Where cables leave a robot's frame they need a firm hold, so that the moving loop beyond does not tug at the plugs.

The frame offers a flat round pad, 60 mm across, with two M8 threads 32 mm apart. From the midpoint between them, the cable strap's seat is centred 57 mm outward and 74 mm up, and slopes down and outward by 28°. The strap is 22 mm wide. It is held by two M6 screws, 62 mm apart across the slope, and the cables' centre lies up to 18 mm above the seat.

Requirements:
- Withstand a pull of 200 N on the cables in any direction.
- Let the strap be opened from above, with no loose nut to hold.
- Resist workshop damp.
- Two in each robot, 1,600 a year.

A foot, a riser and a sloping seat are three flats, so one strip of sheet with two bends does the job. It is laser cut from 4 mm S235, folded by 90° and then back by 118°, and painted.

The strip is 82 mm wide all along, which leaves metal outside the strap's screws, 62 mm apart. The two 9 mm holes in the foot match the frame's threads.

The worst pull acts at the cables' centre, about 111 mm from the foot screws: 200 N × 0.111 m = 22 N m. The weakest section runs through the two foot holes, where 64 mm of width gives 171 mm³. The stress is 130 MPa, against a yield of 235.

Two 8.7 mm holes in the seat take self-clinching M6 nuts, pressed in from below. The strap then opens with one key from above. Both bends have an inside radius of 5 mm.

The model, in build123d:

```python
"""Cable bracket.

The origin is the middle of the foot's rear edge, on its underside. The midpoint between the foot screws lies 14 mm from it along +x, which points outward.
"""

import math
from collections import namedtuple
from build123d import *

LEAD_IN = 0.8
PITCH = {3: 0.5, 4: 0.7, 5: 0.8, 6: 1, 8: 1.25, 10: 1.5, 12: 1.75, 16: 2, 24: 3}
CLEAR = {3: 3.4, 4: 4.5, 5: 5.5, 6: 6.6, 8: 9, 10: 11, 12: 13.5, 16: 17.5, 24: 30}
CLINCH = {4: (5.4, 7.9, 2), 6: (8.7, 11, 4)}  # self-clinching nuts: hole, body, height
CENTRE = ((0, 0),)
FACE_MILL = 63


def behind(plane, z=0):
    """The plane at height z above this one, looking the other way."""
    return Plane(plane.origin + plane.z_dir * z, x_dir=plane.x_dir, z_dir=-plane.z_dir)


def polar(radius, degrees):
    return radius * math.cos(math.radians(degrees)), radius * math.sin(math.radians(degrees))


def corners(x, y):
    return (x / 2, y / 2), (-x / 2, y / 2), (-x / 2, -y / 2), (x / 2, -y / 2)


def both_sides(*points):
    """The points, and back again on the other side of the x axis."""
    return (*points, *((x, -y, *rest) for x, y, *rest in reversed(points) if y))


def outline(*points):
    """A face through corners (x, y), or (x, y, radius) where they are rounded."""
    runs = []
    for k, (x, y, *radius) in enumerate(points):
        here = Vector(x, y)
        if radius:
            a, b = ((Vector(*points[i % len(points)][:2]) - here).normalized() for i in (k - 1, k + 1))
            half = math.radians(a.get_angle(b)) / 2
            leg, crown = radius[0] / math.tan(half), radius[0] / math.sin(half) - radius[0]
            runs.append((here + a * leg, here + (a + b).normalized() * crown, here + b * leg))
        else:
            runs.append((here,))
    return closed(runs)


def hull(*circles):
    """The face inside a band round circles (x, y, radius), given anticlockwise."""
    pairs = zip(circles, (*circles[1:], circles[0]))
    normals = [math.degrees(math.atan2(b[1] - a[1], b[0] - a[0]) - math.acos((a[2] - b[2]) / math.dist(a[:2], b[:2]))) for a, b in pairs]
    runs = []
    for k, (x, y, radius) in enumerate(circles):
        sweep = (normals[k] - normals[k - 1]) % 360
        runs.append([Vector(x, y) + Vector(*polar(radius, normals[k - 1] + sweep * share)) for share in (0, 0.5, 1)])
    return closed(runs)


def closed(runs):
    """A face from corners and three-point arcs, joined by straight lines."""
    edges = []
    for run, following in zip(runs, (*runs[1:], runs[0])):
        edges += [Edge.make_three_point_arc(*run)] if len(run) == 3 else []
        edges.append(Edge.make_line(run[-1], following[0]))
    face = Face(Wire(edges))
    return face if face.normal_at().Z > 0 else -face


def oblong(length, width, radius=0, x=0, y=0):
    return outline(*((x + u, y + v, radius) if radius else (x + u, y + v) for u, v in corners(length, width)))


def disc(diameter, x=0, y=0):
    return Face(Wire.make_circle(diameter / 2, Plane((x, y, 0))))


def pad(plane, sketch, height, taper=0, mode=Mode.ADD):
    """Extrudes a sketch from a plane."""
    faces = sketch if isinstance(sketch, list) else sketch.faces()
    extrude([plane * face for face in faces], height, dir=plane.z_dir, taper=taper, mode=mode)


Cut = namedtuple("Cut", "kind plane spots d depth more pitch", defaults=(0, 0))


def tapped(plane, spots, d, depth, through=0, pitches=PITCH):
    return Cut("tap", plane, spots, d, depth, through or depth + 2 * pitches[d], pitches[d])


def drill_size(cut):
    return round(cut.d - {"tap": cut.pitch, "ream": 0.5 if cut.d > 13 else 0.2}.get(cut.kind, 0), 1)


def cutter(cut):
    """The room that one hole or seat takes."""
    if cut.kind == "flat":
        return Solid.extrude(oblong(cut.d, cut.more, FACE_MILL / 2), (0, 0, cut.depth))
    if cut.kind == "slot":
        return Solid.extrude(hull((-cut.more / 2, 0, cut.d / 2), (cut.more / 2, 0, cut.d / 2)), (0, 0, cut.depth))
    r, depth, pilot = cut.d / 2, cut.depth, drill_size(cut) / 2
    point = 0.6 * pilot if cut.d <= 25 else 0  # 118 degree drills
    if cut.kind in ("face", "spot"):
        profile = (0, 0), (r, 0), (r, depth), (0, depth)
    elif cut.kind == "bore":
        profile = (0, -depth), (r, -depth), (r, -LEAD_IN), (r + LEAD_IN, 0), (0, 0)
    elif cut.kind == "drill":
        profile = (0, -depth - point), (r, -depth), (r, 1), (0, 1)
    else:
        profile = (0, -cut.more - point), (pilot, -cut.more), (pilot, -depth), (r, -depth), (r, 1), (0, 1)
    return Solid.revolve(Plane.XZ * outline(*dict.fromkeys(profile)), 360, Axis.Z)


def machine(*cuts):
    if cuts:
        add([cutter(cut).moved(place) for cut in cuts for place in places(cut.plane, cut.spots)], mode=Mode.SUBTRACT, clean=False)


def places(plane, spots=CENTRE, z=0):
    return [plane.location * Pos(x, y, z) for x, y in spots]


STRAP_SPOTS = both_sides((0, 31))
BRACKET_FOOT = both_sides((0, 16))
Strip = namedtuple("Strip", "thick width runs")
Flat = namedtuple("Flat", "length holes taps windows", defaults=((), (), ()))
Bend = namedtuple("Bend", "angle radius")


def bend_centre(thick, bend):
    return thick + bend.radius if bend.angle > 0 else -bend.radius


def walk(strip, start=Plane.XY):
    """The plane on which each run begins, and the one where the last ends."""
    planes = [start]
    for run in strip.runs:
        if isinstance(run, Flat):
            step = Pos(run.length, 0, 0)
        else:
            step = Pos(0, 0, bend_centre(strip.thick, run)) * Rot(0, -run.angle, 0) * Pos(0, 0, -bend_centre(strip.thick, run))
        planes.append(Plane(planes[-1].location * step))
    return planes


def flat_face(strip, flat):
    openings = [disc(d, x, y) for x, y, d in flat.holes] + [oblong(*window) for window in flat.windows]
    return oblong(flat.length, strip.width, 0, flat.length / 2).cut(*openings).face()


def strip_taps(strip):
    flats = [(run, plane) for run, plane in zip(strip.runs, walk(strip)) if isinstance(run, Flat)]
    return [tapped(behind(plane), ((x, -y),), d, strip.thick + 2) for run, plane in flats for x, y, d in run.taps]


BRACKET_HEEL, BRACKET_STRAP = 14, 24
CABLE_BRACKET = Strip(4, 82, (Flat(32, tuple((BRACKET_HEEL, y, CLEAR[8]) for _, y in BRACKET_FOOT)), Bend(90, 5), Flat(68), Bend(-118, 5), Flat(38, tuple((BRACKET_STRAP, y, CLINCH[6][0]) for _, y in STRAP_SPOTS))))
strip = CABLE_BRACKET

with BuildPart() as piece:
    for run, plane in zip(strip.runs, walk(strip)):
        if isinstance(run, Flat):
            pad(plane, flat_face(strip, run), strip.thick)
        else:
            section = plane * (Plane.YZ * oblong(strip.width, strip.thick, 0, 0, strip.thick / 2))
            revolve(section, Axis(plane.origin + plane.z_dir * bend_centre(strip.thick, run), plane.y_dir * -run.angle), abs(run.angle))
    machine(*strip_taps(strip))

result = piece.part
```
